- Function: shuts the underside of a robot arm's cast foot against dust and splashes (IP54), and comes off for service.
- Datum: the foot's underside, which is bolted flat on a pedestal. Nothing may stand out below it.
- Seat: a round recess 195 mm across and 6 mm deep.
- Seal: an O-ring of 2 mm cord in a rebate in the recess floor, from 166 to 171.3 mm across and 1.5 mm deep. The cover must squeeze it to 1.5 mm.
- Threads: eight M3, 5 mm deep, on a 180 mm circle, the first at 22.5°.
- Load: only the seal's pressure.
- Quantity: 300 a year.

A flat disc does this job, because the rebate for the O-ring is already in the foot. I cut it by laser from 2 mm 6061-T6 and anodise it. There is no machining.

The diameter is 194 mm, half a millimetre clear of the recess all round. Eight 3.4 mm holes match the threads. They lie outside the O-ring, so the screws need no seals of their own, and they stand 69 mm apart to keep the thin plate down on the cord.

The thickness also settles the screws. With the plate on the recess floor, its outer face is 4 mm above the pedestal. An M3 head is 3 mm high and so stays 1 mm clear. An M3 × 6 screw reaches 4 mm into the 5 mm thread.

CAD program (CadQuery, mm):

```python
"""Bottom plate. z = 0 is its outer face, 4 mm above the foot's underside; z runs up into the foot."""

import cadquery as cq

PLATE_DIAMETER = 194
PLATE_THICKNESS = 2
PLATE_CIRCLE = 180
CLEAR = {2.5: 2.9, 3: 3.4, 4: 4.5, 5: 5.5, 6: 6.6, 10: 11}


def make_bottom_plate():
    return (
        cq.Workplane("XY")
        .circle(PLATE_DIAMETER / 2)
        .polarArray(PLATE_CIRCLE / 2, 22.5, 360, 8)
        .circle(CLEAR[3] / 2)
        .extrude(PLATE_THICKNESS)
    )


result = make_bottom_plate()
```
